In the base of a motion simulator, a raised bridge carries the feet of two hydraulic legs, and four sloping struts hold it up, two at each end. Each strut stands on a cross beam whose top is 200 mm wide and meets the side face of the bridge, which is 150 mm high; both beams are steel hollow sections, drawn with 20 mm corner radii. From the middle of the cross beam's top, the bridge's face is 620 mm away horizontally and its mid-height is 363 mm up. The bridge runs on 120 mm past the strut's centre line. If a valve fails, a strut may take 100 kN vertically, by estimate. The base stands indoors. One simulator is built, so four struts are needed.

The strut has to carry 100 kN down a slope of 30° and land on flat faces at both ends. It is S355 hollow section, 80 by 150 by 8, sawn and welded in; for four pieces a stock section needs no tooling.

The 80 mm side stands in the plane of the slope. Cut level at the foot, it covers 80/sin 30.4° = 158 mm, which just fits the 160 mm flat between the cross beam's corner radii as drawn. Cut upright at the head, it covers 93 mm of the bridge's 110 mm flat. A deeper section would run onto the radii, where a fillet weld has no clean root. But 20 mm is the smallest radius that EN 10219 allows on a 10 mm wall, and 30 mm the largest. At 30 mm the cross beam's flat is only 140 mm, and the foot overhangs it by 9 mm at each edge, over a gap of up to 1.4 mm; the welder must close that gap with a root run before laying the fillet. At the head the flat is then 90 mm, and the gap is under 0.1 mm. The 150 mm side lies along the beams and steadies the bridge endwise.

The axial load is 100/0.505 = 198 kN. Over about 3,260 mm² that is 61 MPa, so the welds govern and not the section.

CAD program (CadQuery, mm):

```python
"""Bridge strut, drawn upright along its own axis.

The origin is the middle of the cross beam's top; z runs up the slope to the bridge, x square to the slope and upward, y along the beams."""

import math
import cadquery as cq

BEAM = (200, 150, 10)
SOLE = (360, 200, 12)
BASE_TOP = SOLE[2] + BEAM[1]
BRIDGE_Z = 525
BRIDGE_SPREAD = 720
BRIDGE_STRUT = (80, 150, 8)


def hollow(w, h, wall, start, length):
    """A cold-formed steel hollow section to EN 10219."""
    plane = cq.Workplane("XY", origin=(0, 0, start))
    bore = plane.rect(w - 2 * wall, h - 2 * wall).extrude(length).edges("|Z").fillet(wall)
    return plane.rect(w, h).extrude(length).edges("|Z").fillet(2 * wall).cut(bore)


run = BRIDGE_SPREAD - BEAM[0] / 2
rise = BRIDGE_Z - BASE_TOP
length = math.hypot(run, rise)

# The foot is mitred to the level beam top, the head to the upright beam side.
spare = BRIDGE_STRUT[0]
foot = -run / rise * spare
head = rise / run * spare
mitred = (
    cq.Workplane("XZ")
    .polyline([(-spare, -foot), (spare, foot), (spare, length + head), (-spare, length - head)])
    .close()
    .extrude(BRIDGE_STRUT[1], both=True)
)

result = hollow(*BRIDGE_STRUT, -spare, length + 2 * spare).intersect(mitred)
```
